Design the top plate of a small tracked robot, which carries 2 kg and closes the frame; 300 are needed a year for dry indoor use. Taking x forward from a datum and y from the centre line, it rests on two upright plates, 1.5 mm thick with outer faces at y = ±67, whose top edges run from x = -24 to 90.5. Each has three tabs, 9.5 mm long and 1.5 mm high, centred at x = -7.5, 31 and 69.5. Owners add boards with M2.5 screws, a standard servo at x = 28 (case 40 by 20 mm, holes 48 to 49.5 by 10 mm) and a micro servo at x = -13.2 (case 23 by 12.2 mm, holes 28 mm apart), both on the centre line and lengthwise. Under the standard servo runs a cross bar, its top 28.5 mm below the plate's underside.

The plate has to span 131 mm, lock onto six tabs and offer many fixing places. I laser-cut it from 1.5 mm stainless 304, which needs no paint, and every opening comes in the same cut.

- Edge notches 9.8 mm long give each tab 0.3 mm of play. They are 1.5 mm deep, so the tabs end flush and can be fused from outside.
- The standard servo gets a 44 by 21 mm opening, which lets it sit anywhere from x = 28 to 31. Notches 3.4 mm wide run out from it, so one cut suits holes from 48 to 49.5 mm apart. At either end of that travel two of the screws can stand only 0.5 mm beyond the opening's edge, so the nuts need washers.
- The micro servo gets 23.5 by 12.7 mm, with 2.2 mm notches.
- Slots and holes 3 mm wide take M2.5 screws, and larger windows with clipped corners save mass.

Through the servo openings about 49 mm of plate is left. With 20 N at mid-span, 20 × 131 / 4 = 655 N mm on 18.4 mm³ gives roughly 36 MPa, far below the steel's 205 MPa yield.

At the brief's two places the servos can't sit on the plate together: over their lugs they are about 54 and 32 mm long, which takes 43 mm between centres, and they have 41.2 mm. That is why the standard servo's seat is 3 mm longer than one servo needs. Alone, the servo sits at x = 28; beside the micro servo it slides forward to x = 31, which makes 44.2 mm between centres and leaves about 1 mm between the lugs. With both fitted it is thus 3 mm off the brief's 28, which is for the lead engineer to accept.

The part in CadQuery (millimetres):

```python
"""Deck."""

import math

import cadquery as cq

RIGHT, LEFT = -1, 1
SIDES = (RIGHT, LEFT)
SHEET = 1.5  # frame plates
M3_CLEAR = 3.4
SMALL = 3  # holes and slots for the owner's fittings
TAB_PLAY = 0.3  # a notch is this much longer than its tab
HALF_W = 67
DECK_REAR, DECK_FRONT = -36.5, 90.5
DECK_TABS, DECK_TAB_L = (-7.5, 31, 69.5), 9.5
POST_TOP_X = -24


def outline(corners):
    """A flat shape through corners (x, y), or (x, y, radius) where they are rounded."""
    points = [c[:2] for c in corners]
    shape = cq.Sketch().polygon(points + points[:1])
    for x, y, r in (c for c in corners if len(c) == 3):
        shape = shape.reset().vertices(cq.selectors.NearestToPointSelector((x, y, 0))).fillet(r)
    return shape.reset()


def flipped(corners):
    """The same corners on the other side of the x axis, in the opposite order."""
    return [(c[0], -c[1], *c[2:]) for c in reversed(corners) if c[1]]


def window(x0, x1, y0, y1, clip):
    """A rectangle with clipped corners."""
    return (
        cq.Workplane("XY")
        .box(x1 - x0, y1 - y0, SHEET, centered=False)
        .edges("|Z").chamfer(clip)
        .edges("|Z").fillet(1)
        .translate((x0, y0, 0))
    )


def slot(a, b, width=SMALL):
    """A slot between the centres of its ends."""
    dx, dy = b[0] - a[0], b[1] - a[1]
    return (
        cq.Workplane("XY")
        .center((a[0] + b[0]) / 2, (a[1] + b[1]) / 2)
        .slot2D(math.hypot(dx, dy) + width, width, math.degrees(math.atan2(dy, dx)))
        .extrude(SHEET)
    )


DECK_EDGE = [(DECK_FRONT, 0), (DECK_FRONT, 25.3, 0.8), (95, 25.8, 2), (98, 28.7, 2), (98, 39, 2), (95, 42, 2), (DECK_FRONT, 42.4, 0.8), (DECK_FRONT, HALF_W, 0.8),
             (POST_TOP_X, HALF_W, 3), (-33.5, 61.5, 5), (DECK_REAR, 56, 5), (DECK_REAR, 6.5, 1), (-38.5, 4.5, 1), (-41, 4, 1), (-42.5, 2, 1)]
DECK_NOSE = (92.5, 5.5)  # centre and radius of the front lug
DECK_HOLE_PAIRS = {SMALL: ((-30, 55), (-15.3, 21), (-15.3, 55), (28, 55), (61, 55)), 5: ((82, 56.5),), 5.5: ((91, 34),), 7.5: ((77.5, 41.3),)}
DECK_HOLES = ((-38.3, 0), (93, 0), (28, 21))
DECK_SLOT_PAIRS = (((-30.3, 10), (-30.3, 47.5)), ((-5.5, 58.5), (18.5, 58.5)), ((38.5, 58.5), (52.5, 58.5)), ((45, 27.3), (61.5, 27.3)))
DECK_SLOTS = (((-16.2, 10.5), (-16.2, 13)), ((68.3, 10.5), (68.3, 13.5)), ((-16.2, -51), (-16.2, -54)), ((68.3, -51), (68.3, -54)))
DECK_WINDOWS = ((-12, 37.5, -45.8, -25.8, 5), (-13.5, 26.5, 28, 47.5, 4), (38, 62, 36, 49.5, 3), (45.5, 58, -50.7, -37.7, 3), (66, 85, -24.7, -13.3, 3.5))
SERVO_SHIFT = 3  # the standard servo slides this far forward from x = 28, to clear the micro servo's lug
SERVOS = ((28 + SERVO_SHIFT / 2, 41 + SERVO_SHIFT, 21, 49.5 + SERVO_SHIFT, (-5, 5), M3_CLEAR),  # standard servo, reaching 28.5 below the plate's underside at most; the notches reach its holes, 48 to 49.5 by 10, all along that slide
          (-13.2, 23.5, 12.7, 28, (0,), 2.2))  # micro servo of the SG90 class

deck = (
    cq.Workplane("XY")
    .placeSketch(outline(DECK_EDGE[1:] + flipped(DECK_EDGE)))
    .extrude(SHEET)
    .union(cq.Workplane("XY").center(DECK_NOSE[0], 0).circle(DECK_NOSE[1]).extrude(SHEET))
)
deck = deck.cut(
    cq.Workplane("XY")
    .pushPoints([(x, side * HALF_W) for x in DECK_TABS for side in SIDES])
    .rect(DECK_TAB_L + TAB_PLAY, 2 * SHEET)
    .extrude(SHEET)
)
for d, places in DECK_HOLE_PAIRS.items():
    deck = deck.cut(
        cq.Workplane("XY")
        .pushPoints([(x, side * y) for x, y in places for side in SIDES])
        .circle(d / 2)
        .extrude(SHEET)
    )
deck = deck.cut(cq.Workplane("XY").pushPoints(DECK_HOLES).circle(SMALL / 2).extrude(SHEET))
for ends in (*DECK_SLOT_PAIRS, *map(flipped, DECK_SLOT_PAIRS), *DECK_SLOTS):
    deck = deck.cut(slot(*ends))
for sizes in DECK_WINDOWS:
    deck = deck.cut(window(*sizes))
for x, length, width, span, rows, notch in SERVOS:
    deck = deck.cut(
        cq.Workplane("XY")
        .box(length, width, SHEET, centered=(True, True, False))
        .edges("|Z").fillet(0.5)
        .translate((x, 0, 0))
    )
    deck = deck.cut(
        cq.Workplane("XY")
        .pushPoints([(x, y) for y in rows])
        .slot2D(span + notch, notch)
        .extrude(SHEET)
    )

result = deck
```
